Water and dirt enter a pool robot's filter basket through a slot in its floor. When the pump stops, the slot must close, so that the dirt stays in while the basket is carried away.

From the slot's centre, in mm, x along the slot and y across it:

- Slot: 150.4 x 18.4, in a plastic floor 2 thick.
- Mounting holes: four of 3.1, at x ±22 and ±66, y -17.5.
- Basket's inner walls: y -20.1 and +13.9, x ±134.6.
- Below the floor there is 7 of room at the holes, and a collar begins at y -14.9.
- Flow: 7 m³/h through the slot, with leaves and grit.
- Chlorinated water, and dry storage over winter.
- No tools to fit or replace it.
- 20,000 a year, two per robot.

A hinge with a pin would jam on grit, so the rubber itself bends. The flap is a 160 x 32 mm sheet, 1 mm thick. It covers the slot by 4.8 mm at the ends and 3.2 mm at the free edge, and clears the basket's walls.

At 7 m³/h the water enters at 0.7 m/s. Its dynamic pressure on the slot is about 0.7 N, which has to lift the flap. That is why it is thin and held along one edge only. How far it opens must be tested.

EPDM stands chlorine and stays supple through the winter. Four studs are moulded on in the same compression mould, so there are no loose fasteners. Each is 3 mm thick with a tapered barb of 4.4 mm, which is pushed through the floor and snaps out below. The barbs reach 3 mm under the floor and pass the collar by 0.4 mm.

CAD program (FreeCAD, mm):

```python
"""Inlet flap. The slot's centre is at x 0, y 84; the floor's upper face is at z 0."""

import FreeCAD as App
import Part
from FreeCAD import Vector

DOWN = Vector(0, 0, -1)
INLET_L = 150
BASKET_WALL = 2
FLAP_STUDS, STUD_D, FLAP_T = [(x, 66.5) for x in (-66, -22, 22, 66)], 3, 1

FLAP = (INLET_L + 10, 32, 2)
FLAP_Y = 80.4

length, width, corner_r = FLAP
flap = Part.makeBox(length, width, FLAP_T, Vector(-length / 2, FLAP_Y - width / 2, 0))
flap = flap.makeFillet(corner_r, [e for e in flap.Edges if e.BoundBox.ZLength > FLAP_T / 2])

r = STUD_D / 2
studs = []
for x, y in FLAP_STUDS:  # barbed
    studs.append(Part.makeCylinder(r, BASKET_WALL, Vector(x, y, 0), DOWN))
    studs.append(Part.makeCylinder(r + 0.7, 0.5, Vector(x, y, -BASKET_WALL), DOWN))
    studs.append(Part.makeCone(r + 0.7, r - 0.5, 2.5, Vector(x, y, -BASKET_WALL - 0.5), DOWN))

result = flap.multiFuse(studs).removeSplitter()
Part.show(result)
```
